I need the floor of a benchtop vacuum oven's cabinet. It ties the walls together below and carries the chamber, about 600 N with loaded shelves. Measure x right from the door's centre, y back from the cabinet's front face, z up from the floor's underside.

- Walls: inner faces at x -417.3 and 291.3, and y 1.2. Their rear flanges cover x below -400.5 and above 274.5.
- Partition: a full-height wall beside the left skid, its foot welded onto the floor at x -309.3 to -291.3, y 7 to 395.
- Back cover: y 438.8, ST3.5 screws at x -200 and 70, z 11.
- Chamber: slides in from behind on two skids, x ±237.5 to ±270.5. M6 screws hold it from below at x ±258, y 61 and 287.
- Feet: M8 studs at x ±242, y 35 and 405.
- Bottom hinge, which carries the 14 kg door: M6 screws from the front at x 244 and 274, z 20.
- Light socket's nut, 13 across flats: right wall, y 72, z 11.

1,500 a year.

A floor with upturned edges can be welded to the front and side walls and stays stiff under the chamber. It is 2 mm steel DC01, laser cut, bent and powder coated.

- **Load path.** The chamber's screws lie only 16 mm to the side of the lines through the feet, so its 600 N enters the floor close to these lines.
- **Rear flange.** It is cut away where the skids enter. The left gap is 43 mm wide and leaves 5 mm on each side of the skid. An unbroken flange would bar the chamber's way.
- **Front flange, 36 mm high.** The others are 18 mm, too low for hinge screws at a height of 20 mm. Its two 8 mm holes locate the collars of weld nuts.
- **Right flange.** A 20 mm gap clears the light socket's nut.
- **Corners.** The flanges stop short of each other, so each is a plain straight bend.

The model, in CadQuery:

```python
"""Base. The chamber's legs slide in through the gaps in its rear flange. Here z = 0 is the cabinet's mid-height, 258 mm above the floor's underside."""

import cadquery as cq

WIDTH, DEPTH, HEIGHT, DOOR_W = 711, 440, 516, 585
TOP, RIGHT = HEIGHT / 2, DOOR_W / 2
LEFT = RIGHT - WIDTH
SHEET, BASE_T, FLANGE, FRONT_FLANGE = 1.2, 2, 18, 36
FLOOR, REAR = BASE_T - TOP, DEPTH - SHEET
PILOT = 2.7
EDGE = 11
WELD_NUT_HOLE = {6: 8, 8: 10.5}  # take the collars of DIN 929 nuts
FEET = [(x, y) for y in (35, DEPTH - 35) for x in (-242, 242)]
BACK_SCREWS = [(x, z) for x in (LEFT + EDGE, RIGHT - EDGE) for z in (-200, 0, 200)] + [(x, z) for x in (-200, 70) for z in (EDGE - TOP, TOP - EDGE)]
CHAMBER_W = 419
WALL = 3
WALL_X = CHAMBER_W / 2 + WALL
RIB_H = 25
BAY_Y = 174
LEG_X = WALL_X + RIB_H
LEG_FOOT = 33
LEG_BOLT_X, LEG_BOLT_PITCH = 258, 226
LEG_BOLTS = [(u * LEG_BOLT_X, BAY_Y + v * LEG_BOLT_PITCH / 2) for u in (-1, 1) for v in (-1, 1)]
HINGE_X = 259
HINGE_SCREWS = [(HINGE_X + x, z) for z in (-238, 238) for x in (-15, 15)]
SIDE_CABLE_Y = 72


def folded(plane, edge, inward, height, t, start, end):
    """Sheet bent square, standing at the edge with its foot pointing inward (1 or -1), from start to end off the plane."""
    foot, bend, inside = edge + inward * FLANGE, edge + inward * 2 * t, edge + inward * t
    return (
        cq.Workplane(plane)
        .workplane(offset=start)
        .moveTo(edge, height - TOP)
        .lineTo(edge, 2 * t - TOP)
        .tangentArcPoint((bend, -TOP), relative=False)
        .lineTo(foot, -TOP)
        .lineTo(foot, t - TOP)
        .lineTo(bend, t - TOP)
        .tangentArcPoint((inside, 2 * t - TOP), relative=False)
        .lineTo(inside, height - TOP)
        .close()
        .extrude(end - start)
    )


def holes(plane, origin, points, d, reach=5):
    return cq.Workplane(plane, origin=origin).pushPoints(points).circle(d / 2).extrude(reach, both=True)


def deck(t, right_flanges, rear_flanges):
    """A flanged sheet that closes the shell from below; the hinge screws pass its tall front flange."""
    x0, x1, y0, y1, e = LEFT + SHEET, RIGHT - SHEET, SHEET, REAR, 2 * t
    sheet = (
        cq.Workplane("XY", origin=(x0 + e, y0 + e, -TOP))
        .box(x1 - x0 - 2 * e, y1 - y0 - 2 * e, t, centered=False)
        .union(folded("YZ", y0, 1, FRONT_FLANGE, t, x0 + e, x1 - e))
        .union(folded("XZ", x0, 1, FLANGE, t, e - y1, -y0 - e))
    )
    for start, end in rear_flanges:
        sheet = sheet.union(folded("YZ", y1, -1, FLANGE, t, max(start, x0 + FLANGE), min(end, x1 - FLANGE)))
    for start, end in right_flanges:
        sheet = sheet.union(folded("XZ", x1, -1, FLANGE, t, -min(end, y1 - e), -max(start, y0 + e)))
    return (
        sheet
        .cut(holes("XZ", (0, 0, 0), HINGE_SCREWS, WELD_NUT_HOLE[6]))
        .cut(holes("XZ", (0, REAR, 0), BACK_SCREWS[6:], PILOT))
    )


result = (
    deck(BASE_T, [(0, SIDE_CABLE_Y - 10), (SIDE_CABLE_Y + 10, DEPTH)], [(LEFT, -LEG_X - LEG_FOOT - 5), (5 - LEG_X, LEG_X - 5)])
    .cut(holes("XY", (0, 0, FLOOR), FEET, 8.5))
    .cut(holes("XY", (0, 0, FLOOR), LEG_BOLTS, 7))
)
```
